The operator of a hand-guided sack gripper works three air valves that need a panel. Heights run from the top of the gripper's sheet-steel housing, distances from its upright axis. The housing's top is flat out to 115, then slopes down at 47°. The panel's front stands upright at 204, over that slope. The valves' necks go through it 80 up. Each has a 22 mm neck with a panel nut, and a body 40 wide and 56 high behind. The middle one carries a 40 mm mushroom button, the outer two have 20 mm lever knobs, and gloved fingers must fit between them. Allow for a shove of 200 N at the valves. Dusty shed, 120 panels a year.

A flat 3 mm sheet, 260 wide and held only at its foot, would give 200 N × (169 mm)³ / (3 × 210,000 × 585) = 2.6 mm under the shove. That feels loose in the hand, so both sides are folded back to make a channel. It is S235, laser-cut and bent twice.

The flanges are deepest low down, about 71 mm, and narrow to 31 at the top. Their lower edges are cut to the 47° slope, so they stand on the housing and are welded along it.

The sheet is 209 high and ends 120 above the housing's top, 12 above the valve bodies. The three holes are 22.5 mm and 75 apart. That leaves 45 mm between the mushroom button and each lever knob for a gloved finger, and 35 mm between the bodies behind.

The model, in FreeCAD:

```python
"""Console, a channel lying on its front. x runs up the panel from its foot, 89 below the housing's top; z runs from the panel's front face towards the housing's axis. Each flange is the polygon, in x and the height above its bend."""

import math
import FreeCAD as App
import Part
from FreeCAD import Vector


def tan(a):
    return math.tan(math.radians(a))


SHEET = 3
BEND_R = 3
END_PLAY = 0.5
HOOD_TOP = 230
HOOD_SLOPE = 47
CONSOLE_X, CONSOLE_W, CONSOLE_TOP, CONSOLE_SIDE, CONSOLE_BROW = -204, 260, 120, 65, 25
CONSOLE_Z = (CONSOLE_X + SHEET + BEND_R + HOOD_TOP / 2) * tan(HOOD_SLOPE)
HAND_VALVE_Z = 80
HAND_VALVE_PITCH = 75
NECK = 22

CONSOLE_L = CONSOLE_TOP - CONSOLE_Z
CONSOLE_FLANGE = [(0, 0), (CONSOLE_L, 0), (CONSOLE_L, CONSOLE_BROW), (CONSOLE_SIDE * tan(HOOD_SLOPE), CONSOLE_SIDE)]
CONSOLE_HOLES = [(HAND_VALVE_Z - CONSOLE_Z, k * HAND_VALVE_PITCH) for k in (-1, 0, 1)]

root, half = SHEET + BEND_R, CONSOLE_W / 2


def bend(side, r):
    """Quarter arc of radius r at the bend on one side (-1 or 1), from the flange down to the panel."""
    y, d = half - root, r * math.sqrt(0.5)
    return Part.Arc(
        Vector(0, side * (y + r), root),
        Vector(0, side * (y + d), root - d),
        Vector(0, side * y, root - r),
    ).toShape()


def line(y1, z1, y2, z2):
    return Part.LineSegment(Vector(0, y1, z1), Vector(0, y2, z2)).toShape()


# Panel with its two bends
section = Part.Wire([
    bend(-1, root),
    line(root - half, 0, half - root, 0),
    bend(1, root),
    line(half, root, half - SHEET, root),
    bend(1, BEND_R),
    line(half - root, SHEET, root - half, SHEET),
    bend(-1, BEND_R),
    line(SHEET - half, root, -half, root),
])
panel = Part.Face(section).extrude(Vector(CONSOLE_L, 0, 0))

# Flanges
flanges = []
for y in (-half, half - SHEET):
    points = [Vector(x, y, root + z) for x, z in CONSOLE_FLANGE]
    outline = Part.makePolygon(points + points[:1])
    flanges.append(Part.Face(outline).extrude(Vector(0, SHEET, 0)))
console = panel.multiFuse(flanges).removeSplitter()

# Hand valve holes
for x, y in CONSOLE_HOLES:
    console = console.cut(Part.makeCylinder((NECK + END_PLAY) / 2, SHEET + 2, Vector(x, y, -1)))

result = console
Part.show(result)
```
